This part holds both wheel drives of an indoor robot in line and joins them to its base plate. 60 a year.

Datum: floor under the body's middle; x across, y rearward, z up. The axle lies at y -153, z 75.

- Motor blocks at x ±156 and bearing blocks at the ends: 55.7 wide, z 47.5 to 109. M3 threads in their front and rear faces at (x ±156, z 92) and (x ±199, z 57 and 103).
- Drives slide in from the ends, x ±204.
- Base plate: underside z 109, top 112, M4 threads at (±55, -112). It covers the top and runs on rearward.
- Motor plugs near x ±40 must be reachable from below.
- Two sensors hang at z 45, at (±125, -166), turned 20 degrees inward: two M3 screws 34 apart, a 10 mm lead bush between.
- Wheel rims, bore 100, turn beyond x ±200.
- Each wheel, at x ±227, pushes up with 65 N.

The drives have to enter from the ends and be screwed from both sides, so the part is a trough: floor, front wall and rear wall, 60 mm wide and 408 mm long. It is laser-cut from 2 mm 5052 and folded, then powder-coated. All screw holes are cut in the flat.

The 56 mm inside leaves the blocks 0.3 mm. Powder, some 0.08 mm on each wall, would take half of that, so the walls' inner faces are masked. The top corners lie √(30² + 37²) = 48 mm from the axle, so the ends fit inside the 50 mm radius of the rims.

The base plate must pass rearward. So the rear wall stops at z 103 between x ±138, and two lugs, 60 mm wide, fold back under the plate at z 109 for the M4 screws.

A 110 x 32 mm window in the floor gives access to the motor plugs. The sensors' screws hold in M3 clinch nuts, pressed into the floor's 4.2 mm holes from above before folding; their threads are plugged for the coating.

If only the lugs held the trough, a wheel would bend it with 65 × 172 = 11 N m. On about 3,000 mm³ that is 4 N/mm². The lugs bear more: the wheel pushes 41 mm ahead of their screws, and 65 × 41 = 2,665 N mm on (60 - 4.5) × 2² / 6 = 37 mm³ is 72 N/mm². 5052-H32 yields at about 190 N/mm², so 2 mm is enough.

The part in FreeCAD (millimetres):

```python
"""Axle housing."""

import math
import FreeCAD as App
import Part
from FreeCAD import Vector

AXLE_Y = -153
BASE_T = 3
BASE_TOP = 112
BASE_Z = BASE_TOP - BASE_T
HOUSING_W = 60
HOUSING_T = 2
HOUSING_Z = 45
HOUSING_X = 204
MOTOR_SCREW_X = 156
MOTOR_SCREW_Z = 92
BEARING_SCREW_X = 199
BEARING_SCREWS_Z = (57, 103)
HOUSING_STEP_X, HOUSING_LUG_X, HOUSING_LUG_W, HOUSING_LUG_Y = 138, 55, 60, -112
HOUSING_WINDOW = (110, 32, 10)  # in its floor, to reach the motors' plugs
LOW_RANGER_AT = (125, -166)
LOW_RANGER_AIM = 20
LOW_RANGER_HOLES = 34
LOW_RANGER_BUSH = 10


def both(*points):
    """Each point, and its mirror image on the left."""
    return [(side * p[0], *p[1:]) for p in points for side in (-1, 1)]


def bent_line(corners, radius, aside=0.0):
    """The edges of a line through corners (y, z), each rounded by the radius, and shifted aside to its left."""
    corners = [Vector(0, *p) for p in corners]
    ways = [(b - a).normalize() for a, b in zip(corners, corners[1:])]
    lefts = [Vector(0, -way.z, way.y) for way in ways]
    edges, last = [], corners[0] + lefts[0] * aside
    for k, corner in enumerate(corners[1:-1]):
        reach = radius * math.tan(ways[k].getAngle(ways[k + 1]) / 2)
        turn = math.copysign(1, ways[k].cross(ways[k + 1]).x)
        centre = corner - ways[k] * reach + lefts[k] * (turn * radius)
        start = corner - ways[k] * reach + lefts[k] * aside
        middle = centre + (corner - centre).normalize() * (radius - turn * aside)
        end = corner + ways[k + 1] * reach + lefts[k + 1] * aside
        edges.append(Part.LineSegment(last, start).toShape())
        edges.append(Part.Arc(start, middle, end).toShape())
        last = end
    return edges + [Part.LineSegment(last, corners[-1] + lefts[-1] * aside).toShape()]


def bent_section(corners, thickness):
    """Bent sheet, seen along its bends: corners are those of its middle; the inside radius is one thickness."""
    left, right = (bent_line(corners, 1.5 * thickness, side * thickness / 2) for side in (1, -1))
    first, last = [Part.makeLine(left[k].Vertexes[k].Point, right[k].Vertexes[k].Point) for k in (0, -1)]
    return Part.Face(Part.Wire([*left, last, *reversed(right), first]))


CLINCH_HOLE = {3: 4.2, 4: 5.4}
CLEAR = {3: 3.4, 4: 4.5, 8: 9}
HOUSING_SCREWS = both((HOUSING_LUG_X, HOUSING_LUG_Y))
LOW_RANGERS = [
    App.Placement(Vector(x, y, HOUSING_Z), App.Rotation(Vector(0, 0, 1), -math.copysign(LOW_RANGER_AIM, x)))
    for x, y in both(LOW_RANGER_AT)
]
LOW_RANGER_SCREWS = [ranger.multVec(Vector(*hole)) for ranger in LOW_RANGERS for hole in both((LOW_RANGER_HOLES / 2, 0, 0))]
SIDE_SCREWS = [(MOTOR_SCREW_X, MOTOR_SCREW_Z), *[(BEARING_SCREW_X, z) for z in BEARING_SCREWS_Z]]


def holes(d, points):
    """Round holes of one size, for the housing's floor."""
    return [Part.makeCylinder(d / 2, 3 * HOUSING_T, Vector(p[0], p[1], HOUSING_Z - HOUSING_T)) for p in points]


front, rear, floor = AXLE_Y - (HOUSING_W - HOUSING_T) / 2, AXLE_Y + (HOUSING_W - HOUSING_T) / 2, HOUSING_Z + HOUSING_T / 2
step, lug = BASE_Z - 3 * HOUSING_T, BASE_Z - HOUSING_T / 2

section = bent_section([(front, BASE_TOP), (front, floor), (rear, floor), (rear, BASE_TOP)], HOUSING_T)
housing = section.translated(Vector(-HOUSING_X, 0, 0)).extrude(Vector(2 * HOUSING_X, 0, 0))

# the rear wall passes under the base plate and carries it on two lugs
housing = housing.cut(Part.makeBox(2 * HOUSING_STEP_X, 2 * HOUSING_T, 10, Vector(-HOUSING_STEP_X, rear - HOUSING_T, step)))
lugs = []
for x, y in HOUSING_SCREWS:
    section = bent_section([(rear, step), (rear, lug), (y + 9, lug)], HOUSING_T)
    lugs.append(section.translated(Vector(x - HOUSING_LUG_W / 2, 0, 0)).extrude(Vector(HOUSING_LUG_W, 0, 0)))
housing = housing.multiFuse(lugs).removeSplitter()

cuts = [Part.makeCylinder(CLEAR[4] / 2, 2 * HOUSING_T, Vector(x, y, lug - HOUSING_T)) for x, y in HOUSING_SCREWS]
for x, z in both(*SIDE_SCREWS):
    cuts.append(Part.makeCylinder(CLEAR[3] / 2, 2 * HOUSING_W, Vector(x, AXLE_Y - HOUSING_W, z), Vector(0, 1, 0)))

length, width, radius = HOUSING_WINDOW
window = Part.makeBox(length, width, 3 * HOUSING_T, Vector(-length / 2, AXLE_Y - width / 2, HOUSING_Z - HOUSING_T))
upright = [e for e in window.Edges if e.BoundBox.ZLength > HOUSING_T]
cuts.append(window.makeFillet(radius, upright))

# for the low rangers
cuts += holes(LOW_RANGER_BUSH, both(LOW_RANGER_AT))
cuts += holes(CLINCH_HOLE[3], LOW_RANGER_SCREWS)

result = housing.cut(cuts).removeSplitter()
Part.show(result)
```
